We need 100 of these a year, two to a pond skimmer. They stand on opposite sides of its axis and join the frame's floor to its top ring, under water. Heights are from the floor's top, angles from the wall's centreline.

- Floor (height 0) and top ring (height 490): 5.5 mm holes at radius 180.5, at ±12° and ±31°.
- A carriage's pads at ±28° run on your inner face, at radius 175.5, between heights 133 and 371.
- On the centreline a key 13 wide and a 12.5 mm shaft pass out through you, between heights 130 and 416.
- Outside, a plate sweeps past at radius 186.5.
- A follower's 10 mm pin reaches radius 180 at height 440.7. Its block lies on your inner face, with M5 threads at heights 460.7 and 473.7.

The pin brings 380 N sideways and 190 N down. Pumped water leaves between the two walls, so keep them narrow.

The space between pads and plate is 11 mm, so I use 10 mm PET sheet, laser-cut flat and formed hot to an inside radius of 175.5. That leaves 1 mm to the sweeping plate, so the block's two screws are countersunk flush.

A width of 200 mm puts the edges at about 34°, just outside the pads and the outer screws. At the foot they flare out with a 20 mm radius. The key's slot splits the wall into two legs, each 92 wide. Even if the top ring gave no help and each leg bent alone, half of the 380 N at 441 mm on a 10 × 92 section makes 5.9 MPa, about a tenth of what PET bears.

The slot is 15.5 wide at mid-wall, at least 1 clear of the key on each side, and runs from height 10 to 426. It ends nearly 10 mm under the pin's hole. That hole is blind, 10.1 wide and 5 deep, so the wall backs the pin directly. Four M5 threads, 22 deep, go into each end edge.

CAD program (CadQuery, mm):

```python
"""Guide wall."""

import math
import cadquery as cq

PITCH = {3: 0.5, 4: 0.7, 5: 0.8, 6: 1.0, 10: 1.5}
CLEAR = {3: 3.4, 4: 4.5, 5: 5.5, 6: 6.6}
SINK = 2.24  # head of ISO 10642 over its thread diameter
DRILL_POINT = 0.18  # height of a 140 degree point over its diameter
FLOOR_Z, PLATE_T = 238, 10
WALL_R, WALL_W, WALL_FLARE, FLARE_LAND = 175.5, 200, 20, 2  # the wall's edges stand square to the sheet
WALL_H = 490
WALL_SCREW_ANGLES = (-31, -12, 12, 31)
WALL_THREAD = 22
SLOT_W, SLOT_FROM = 15.5, 10
SLOT_TO = 426  # the long slot ends under the catch
WALL_Z, WALL_MID, WALL_OUT = FLOOR_Z + PLATE_T, WALL_R + PLATE_T / 2, WALL_R + PLATE_T
WALL_ANGLE = math.degrees(math.asin(WALL_W / 2 / WALL_MID))
FLARE_ANGLE = WALL_ANGLE + math.degrees(WALL_FLARE / WALL_MID)
FOOT_ANGLE = FLARE_ANGLE - 0.1
CAM_Z = 579
STROKE = 220
CAM_TURN = 7
SHOE_RIDE = 0.5
PIN_CLEAR_D = 10.1
PIN_HOLE_L = 5
BLOCK_SCREWS = (20, 33)
LIFT_BELOW = STROKE / 2 * (1 - math.cos(math.radians(CAM_TURN)))
CATCH_Z = round(CAM_Z + STROKE / 2 - LIFT_BELOW + SHOE_RIDE, 1)
UP = (0, 0, 1)
DOWN = (0, 0, -1)


def polar(r, angle, z=0.0):
    return cq.Vector(r * math.cos(math.radians(angle)), r * math.sin(math.radians(angle)), z)


def facing(point, way):
    """A place at the point, with its z along the way."""
    return cq.Location(cq.Plane(origin=point, normal=way))


def radial(r, angle, z, sign=1):
    """A place on a cylinder, with its z pointing out of it, or into it."""
    return facing(polar(r, angle, z), polar(sign, angle))


def turned(points):
    """A round piece about z, from the (radius, height) corners of its half section."""
    return cq.Workplane("XZ").polyline(points).close().revolve(360, (0, 0, 0), (0, 1, 0)).val()


def drilled_depth(d, depth):
    """How deep the tap drill goes for a thread of that depth."""
    return depth + 3 * PITCH[d]


def drilled_hole(d, depth):
    """The room of a blind hole with a 118 degree point, down from z = 0."""
    return turned([(0, 1), (d / 2, 1), (d / 2, -depth), (0, -depth - 0.3 * d)])


def blind_thread(d, depth):
    """The room of a blind tapped hole, down from z = 0."""
    core, deep = d - PITCH[d], drilled_depth(d, depth)
    return turned([(0, 1), (d / 2, 1), (d / 2, -depth), (core / 2, -depth), (core / 2, -deep), (0, -deep - DRILL_POINT * core)])


def sunk_hole(d, depth):
    """The room of a countersunk screw, down from z = 0."""
    head, bore = SINK * d / 2, CLEAR[d] / 2
    return turned([(0, 1), (head, 1), (head, 0), (bore, bore - head), (bore, -depth), (0, -depth)])


def through_wall(outline):
    """A cut in the flat sheet as it lies after forming: it narrows toward the axis."""
    wires = []
    for x in (WALL_R - PLATE_T, WALL_OUT + PLATE_T):
        stretch = cq.Matrix([[1, 0, 0, x], [0, x / WALL_MID, 0, 0], [0, 0, 1, 0], [0, 0, 0, 1]])
        wires.append(outline.val().transformGeometry(stretch))
    return cq.Workplane(obj=cq.Solid.makeLoft(wires, True))


WALL_EDGE_HOLES = [facing(polar(WALL_MID, angle, z), way) for angle in WALL_SCREW_ANGLES for z, way in ((0, DOWN), (WALL_H, UP))]
PIN_HOLE = radial(WALL_R, 0, CATCH_Z - WALL_Z, -1)

slot = cq.Workplane("YZ").center(0, (SLOT_FROM + SLOT_TO) / 2).slot2D(SLOT_TO - SLOT_FROM, SLOT_W, 90)

half = WALL_FLARE + 0.1
window = (
    cq.Workplane("YZ")
    .moveTo(-half, 2 * WALL_H)
    .lineTo(-half, FLARE_LAND + WALL_FLARE)
    .tangentArcPoint((WALL_FLARE - half, FLARE_LAND), relative=False)
    .lineTo(half - WALL_FLARE, FLARE_LAND)
    .tangentArcPoint((half, FLARE_LAND + WALL_FLARE), relative=False)
    .lineTo(half, 2 * WALL_H)
    .close()
)

wall = (
    cq.Workplane("XZ")
    .moveTo(WALL_MID, WALL_H / 2)
    .rect(PLATE_T, WALL_H)
    .revolve(2 * FOOT_ANGLE, (0, 0, 0), (0, 1, 0))
    .rotate((0, 0, 0), (0, 0, 1), -FOOT_ANGLE)
    .cut(through_wall(slot))
)
for side in (1, -1):
    wall = wall.cut(through_wall(window).rotate((0, 0, 0), (0, 0, 1), side * FLARE_ANGLE))
for place in WALL_EDGE_HOLES:
    wall = wall.cut(blind_thread(5, WALL_THREAD).moved(place))
wall = wall.cut(drilled_hole(PIN_CLEAR_D, PIN_HOLE_L).moved(PIN_HOLE))
for up in BLOCK_SCREWS:
    place = radial(WALL_OUT, 0, CATCH_Z - WALL_Z + up)
    wall = wall.cut(sunk_hole(5, 2 * PLATE_T).moved(place))  # flush: the wheel plate passes over them

result = wall
```
